This is the pressure tube for an underwater vehicle's power electronics. Datum: the tube's axis and mid-length.

- Sea pressure 3 MPa outside, dry inside; salt water.
- End caps: flange faces 400 apart, flanges 170 across. Each spigot is 149.9 across and 20 long, with two 3.53 mm O-rings for a 150 H8 bore. Four M5 screws on a 160 circle, at 45°, reach 9 into the tube.
- A tray inside sheds 610 W to the sea. Two wedges, backs curved to 146 diameter, press on the wall with 3 kN. They go in from one end and mustn't touch the sealing surfaces.
- Two supports, 20 thick, at ±150. Their bore is 170, with flats 164.2 apart above and below. The tube must not slide or turn in them, though their plastic floor grows and shrinks a little.
- Ten a year.

The tube has to seal, carry pressure and conduct heat, so it is anodised 6061, turned and bored half from each end.

The sealing lands are 150 in bore and 28 deep, enough for the 20 mm spigots. A short cone then narrows the bore to 146, where the wedges bear. They pass the lands 2 mm clear on the radius. A lead-in at each mouth spares the O-rings.

With 170 outside, the end wall is 10 mm. That leaves 2.5 mm of metal either side of the M5 threads below the lead-in.

For the supports I mill slots across the top and bottom, 3 deep and 21.2 wide. Their flats drop in, so the tube can't turn, and 0.6 mm either side leaves room for the floor's growth. The wall under a slot is 9 mm, which gives about 3 × 85 / 9 = 28 MPa, far below the alloy's yield.

The model, in build123d:

```python
"""Long tube."""

from collections import namedtuple
from math import acos, cos, radians, sin, tan
from build123d import *

CAN_D, CAN_BORE, LONG_CAN, SHORT_CAN = 170, 150, 400, 150
TRAY_BORE, SEAL_LAND = 146, 28  # the long tube is narrower between its two sealing lands
CAP_CIRCLE = 160
CRADLE_T = 20
CRADLE_Y = {LONG_CAN: 150, SHORT_CAN: 50}
KEY_FLAT, KEY_W = 82, CRADLE_T + 1.2
COARSE = {3: 0.5, 4: 0.7, 5: 0.8, 6: 1, 8: 1.25, 10: 1.5}
Y = Vector(0, 1, 0)
Z = Vector(0, 0, 1)
Bore = namedtuple("Bore", "at along d depth through pitch seat sink reamed", defaults=(False, 0, None, 0, False))


def tapped(at, along, m, depth, through=False, pitch=None):
    return Bore(Vector(at), along, m, depth, through, pitch or COARSE[m])


def sink(holes):
    """Cuts a table of holes. A blind thread's core hole runs three pitches deeper."""
    tools = []
    for h in holes:
        mouth = Plane(h.at, z_dir=h.along)
        tools.append(Solid.make_cylinder(h.d / 2, h.depth, mouth))
        if h.pitch and not h.through:
            tools.append(Solid.make_cylinder((h.d - h.pitch) / 2, h.depth + 3 * h.pitch, mouth))
        if h.seat:
            tools.append(Solid.make_cylinder(h.seat[0] / 2, h.seat[1], mouth))
        if h.sink:
            tools.append(Solid.make_cone(h.sink / 2 + 1, h.d / 2, (h.sink - h.d) / 2 + 1, mouth.offset(-1)))
    add(tools, mode=Mode.SUBTRACT)


def polar(r, angle, z=0):
    return Vector(r * cos(radians(angle)), r * sin(radians(angle)), z)


def circle(d, count, z, first=0):
    return [polar(d / 2, first + 360 * k / count, z) for k in range(count)]


def outline(points):
    """A face from its corners; a third number rounds that corner."""
    corners, ends, edges = [Vector(p[0], p[1]) for p in points], [], []
    for k, p in enumerate(points):
        here = corners[k]
        back, on = (corners[k - 1] - here).normalized(), (corners[(k + 1) % len(points)] - here).normalized()
        if len(p) > 2:
            half = acos(back.dot(on)) / 2
            run, crown = p[2] / tan(half), p[2] / sin(half) - p[2]
            ends.append((here + back * run, here + on * run, here + (back + on).normalized() * crown))
        else:
            ends.append((here, here, None))
    for k, (start, end, crown) in enumerate(ends):
        edges.append(Edge.make_line(ends[k - 1][1], start))
        if crown is not None:
            edges.append(Edge.make_three_point_arc(start, crown, end))
    face = Face(Wire(edges))
    return face if face.normal_at().Z > 0 else -face


def turn(profile):
    """Revolves a half section of (radius, z) about z."""
    revolve(Plane.XZ * outline(profile), Axis.Z)


def flat(way, distance, z, length):
    """A flat milled across a round piece."""
    add(Solid.make_box(100, length, 20, Plane(way * distance + Z * z, x_dir=Z.cross(way), z_dir=way).shift_origin(way * distance + Z * (z - length / 2) - Z.cross(way) * 50)), mode=Mode.SUBTRACT)


def can_holes(length):
    return [tapped(p, Z * -end, 5, 12) for end in (-1, 1) for p in circle(CAP_CIRCLE, 4, end * length / 2, 45)]


def can_profile(length):
    end, r = length / 2, CAN_BORE / 2
    half = [(CAN_D / 2, end), (r + 1, end), (r, end - 2.5)] + [(r, end - SEAL_LAND), (TRAY_BORE / 2, end - SEAL_LAND - 4)] * (length == LONG_CAN)
    return half + [(a, -z) for a, z in half[::-1]]


length = LONG_CAN

with BuildPart() as part:
    turn(can_profile(length))
    for way in (Y, -Y):
        for end in (-1, 1):
            flat(way, KEY_FLAT, end * CRADLE_Y[length], KEY_W)
    sink(can_holes(length))

result = part.part
```
